This dome closes the fore end of a dry underwater hull, and three tubes that carry the vehicle's arm column are welded into it. Datum: the centre of its open rim.
- The hull is a stainless tube, 165 × 1.2 mm, butt-welded to the rim.
- Two level 20 mm struts run aft and outboard, 39° off the hull's axis. They meet the skin 54 mm forward, 57 inboard, 25 below; and 37 forward, 43 inboard, 60 above.
- A 19 mm stay meets it 62 mm forward, 23 inboard, 49 below. It runs aft, outboard and up in the proportion 0.60 : 0.29 : 0.74.
- The tubes end inside the dome.
- A 16 mm tube is welded on outside, without an opening.
- 1 MPa outside; each strut pushes or pulls with about 400 N.
- Sea water and blows from quay walls.
- 120 a year.

A half sphere is the stiffest end for outside pressure, and it carries the hull's 165 mm diameter on without a step. At 1 MPa a 1.5 mm wall sees 82.5/(2 × 1.5) = 28 MPa. It would yield at about 7 MPa; buckling, even at 0.15 of the ideal pressure, comes only at about 12 MPa.

I spin it from stainless 316 sheet: at 120 a year one former is enough, and the steel welds to hull and struts. The wall is thicker than the hull's 1.2 mm because spinning thins the sheet and the struts push on it.

The three openings are round sockets, drilled along each tube's own line and 0.2 mm over its size: 20.2 mm for the struts and 19.2 mm for the stay. The tubes slide in with square ends and can be set to length in the jig before welding. Notching each tube to a sphere at a slant would fix its length and angle too early.

The part in build123d (millimetres):

```python
"""Starboard bow dome. The origin is the centre of its open rim; z points forward, x up and y outboard."""

import math
from build123d import *

HULL_D = 165
DOME_WALL = 1.5
HULL_Y = 168
HULL_Z = 335
HULL_FORE = -366
BOW_GLAND_RISE = 17
COLUMN_X = -521
STRUT_D, STRUT_ZS, STRUT_LS, STRUT_ANGLE = 20, (310, 395), (166, 196), 39
STRUT_OFFSET = 23  # no more, so that the finished column slides in between the struts from ahead
FOOT_Z = 196
FOOT_W = 22
BOW_STAY_D = 19
X = Vector(1, 0, 0)
Z = Vector(0, 0, 1)
DOWN = (Align.CENTER, Align.CENTER, Align.MAX)


def sin(a):
    return math.sin(math.radians(a))


def cos(a):
    return math.cos(math.radians(a))


def tan(a):
    return math.tan(math.radians(a))


def at(origin, z=Z, x=None):
    """A place by its origin, its z axis and, roughly, its x axis."""
    z = Vector(z).normalized()
    x = Vector(x) if x is not None else X if abs(z.X) < 0.9 else Z
    return Location(Plane(Vector(origin), x_dir=x - z * x.dot(z), z_dir=z))


def up(z):
    return Pos(0, 0, z)


def down(z):
    return at((0, 0, z), -Z)


def mirrored(point, side):
    """A port-side point on either side: -1 is port, 1 starboard."""
    return Vector(point[0], -side * point[1], point[2])


SIDES = (-1, 1)
HULL = {s: at((0, s * HULL_Y, HULL_Z), X, Z) for s in SIDES}
BOW_CENTRE = (HULL_FORE, -HULL_Y, HULL_Z)
BOW_GLAND = at(BOW_CENTRE, (-cos(BOW_GLAND_RISE), 0, sin(BOW_GLAND_RISE))) * up(HULL_D / 2 - 4)


def strut_line(side, level):
    """Start of a column strut, its z toward the bow dome."""
    return at(mirrored((COLUMN_X - STRUT_OFFSET * sin(STRUT_ANGLE), -STRUT_OFFSET * cos(STRUT_ANGLE), STRUT_ZS[level]), side), (cos(STRUT_ANGLE), side * sin(STRUT_ANGLE), 0), Z * -side)


def bow_stay_corners(side):
    return [mirrored(p, side) for p in ((COLUMN_X, -FOOT_W / 2 - 3, FOOT_Z), (COLUMN_X, -42, FOOT_Z), (-510, -105, 184), (-418, -150, 298))]


def outline(points, plane=Plane.XY):
    """A face through (a, b) corners. A third value chamfers the corner, or rounds it if negative; a lone number makes the next side an arc, anticlockwise if positive."""
    corners = [p for p in points if isinstance(p, tuple)]
    bows = {sum(isinstance(q, tuple) for q in points[:k]) - 1: p for k, p in enumerate(points) if not isinstance(p, tuple)}
    flat, ends, edges = [Vector(p[0], p[1]) for p in corners], [], []
    for k, (p, corner) in enumerate(zip(flat, corners)):
        size = corner[2] if len(corner) > 2 else 0
        back, on = (flat[k - 1] - p).normalized(), (flat[(k + 1) % len(flat)] - p).normalized()
        half = back.get_angle(on) / 2
        cut = size if size >= 0 else -size / tan(half)
        ends.append((p + back * cut, p + on * cut))
        if size:
            edges.append(Edge.make_line(*ends[-1]) if size > 0 else Edge.make_three_point_arc(ends[-1][0], p - (back + on).normalized() * size * (1 / sin(half) - 1), ends[-1][1]))
    for k in range(len(flat)):
        a, b, r = ends[k][1], ends[(k + 1) % len(flat)][0], bows.get(k)
        if r:
            rise = math.copysign(abs(r) - math.sqrt(max(r * r - (b - a).length ** 2 / 4, 0)), r)
            edges.append(Edge.make_three_point_arc(a, (a + b) / 2 + (b - a).normalized().cross(Z) * rise, b))
        elif (b - a).length > 1e-6:
            edges.append(Edge.make_line(a, b))
    return plane * Face(Wire(edges))


def half_section(*points):
    """The section of a turned piece, from (diameter, z) corners."""
    return outline([(p[0] / 2, *p[1:]) if isinstance(p, tuple) else p for p in points], Plane.XZ)


def drilled(places, d, depth):
    with Locations(*places):
        Cylinder(d / 2, depth, align=DOWN, mode=Mode.SUBTRACT)


def half_ball(d, wall, holes=()):
    with BuildPart() as piece:
        revolve(half_section((d, 0), d / 2, (0, d / 2), (0, d / 2 - wall), wall - d / 2, (d - 2 * wall, 0)), Axis.Z)
        for hole in holes:
            drilled(*hole)
    return piece.part


side = 1

inside, stay = (HULL[side] * down(HULL_FORE)).inverse(), bow_stay_corners(side)
holes = [([inside * strut_line(side, level) * up(STRUT_LS[level]) for level in (0, 1)], STRUT_D + 0.2, 60), ([inside * at(stay[-1], stay[-1] - stay[-2])], BOW_STAY_D + 0.2, 40)]

result = half_ball(HULL_D, DOME_WALL, holes + [([inside * BOW_GLAND * up(10)], 18.1, 20)] * (side < 0))
```
